When a drone's rescue parachute opens, its pull must reach the metal frame without loading the thin deck plate. Two of these parts lie under the deck, across the aircraft, and do that. Places are measured from the part's middle.

- Above, through the 1.5 mm deck: two parachute posts at ±38 mm, with M5 threads in their feet.
- Below: two frame pillars at ±72 mm, 11 mm across, with M5 threads in their tops.
- On one of the two, an M3 screw for a canopy support passes through the middle.
- Battery leads cross 15 mm below the deck.
- Opening shock: 925 N at each post, upward, or sideways at 53 mm above the part's top.
- It lies inside the hull, dry. Every gram counts.
- 240 a year.

An upward pull bends this part between its pillars: 925 N × 34 mm is 31 N m at each post's hole. The leads allow 15 mm of depth, so I take 14, and 12 mm of width. With the 5.5 mm hole taken out, the section modulus is 6.5 × 14² / 6 = 212 mm³ and the stress 148 MPa. A sideways pull along the beam gives nearly the same. In 7075-T6, at about 500 MPa yield, both are safe. A pull across a single beam is not. It twists the beam against the pillars' ends with 925 N × 67 mm, or 62 N m, at each. An end 11 mm across gives its M5 screw 5.5 mm of lever at best, which already means 11.3 kN. As the edge yields, the lever shrinks to about 4 mm and the load passes 15 kN, while an M5 screw of class 10.9 breaks at 14.8 kN. So a single beam fails this case.

I therefore join the two beams, which lie 116 mm apart, into one frame, milled from 7075-T6 plate, with a bar 12 mm wide and 14 mm deep from front post to rear post on each side. The pillars then take the twist as push and pull: 4 × 62 N m / 116 mm is 2.1 kN for each pair, 1.1 kN a pillar. That bends the beams with 36 N m, or 171 MPa, and the bars with up to 62 N m, at most 292 MPa beside the posts' holes. The bars weigh 100 g, on top of the beams' 139 g. The frame still needs a pull test across the beams.

The frame is milled from 15 mm plate to 156 × 128 mm, which leaves 3 mm of metal beyond the end holes. Its inside corners have a radius of 5 mm, so an 8 mm cutter runs round them. Ten holes are drilled in the same clamping: eight of 5.5 mm, and one of 3.4 in the middle of each beam. Both beams get the middle hole, so the frame fits either way round. One frame does the work of two beams, so the 240 a year become 120 frames.

The part in FreeCAD (millimetres):

```python
"""Deck beams, joined into one frame by two bars. Its origin is the middle of its top."""

import FreeCAD as App
import Part
from FreeCAD import Vector

CLEAR = {2.5: 2.9, 3: 3.4, 4: 4.5, 5: 5.5}  # clearance holes
BEAM_Y, BEAM_L, BEAM_W, BEAM_H = 58, 156, 12, 14  # two beams lead the parachute's pull to the centre ring's pillars
BEAM_CORNER = 5  # inside corners, for an 8 mm cutter
PILLARS = [(x, y) for y in (-BEAM_Y, BEAM_Y) for x in (-72, 72)]
ANCHOR_X = 38
ANCHORS = [(x, y) for y in (-BEAM_Y, BEAM_Y) for x in (-ANCHOR_X, ANCHOR_X)]


def holes(points, d, depth):
    return [Part.makeCylinder(d / 2, depth, Vector(x, y, -depth)) for x, y in points]


beams = [Part.makeBox(BEAM_L, BEAM_W, BEAM_H, Vector(-BEAM_L / 2, y - BEAM_W / 2, -BEAM_H)) for y in (-BEAM_Y, BEAM_Y)]
bars = [Part.makeBox(BEAM_W, 2 * BEAM_Y, BEAM_H, Vector(x - BEAM_W / 2, -BEAM_Y, -BEAM_H)) for x in (-ANCHOR_X, ANCHOR_X)]  # they keep a pull across the beams from twisting them
part = beams[0].multiFuse([beams[1], *bars]).removeSplitter()

corners = [e for e in part.Edges if e.BoundBox.ZLength > BEAM_H / 2 and abs(e.CenterOfMass.x) < BEAM_L / 2 - 1]
part = part.makeFillet(BEAM_CORNER, corners)

part = part.cut(holes(PILLARS + ANCHORS, CLEAR[5], BEAM_H))
part = part.cut(holes([(0, y) for y in (-BEAM_Y, BEAM_Y)], CLEAR[3], BEAM_H))

result = part
Part.show(result)
```
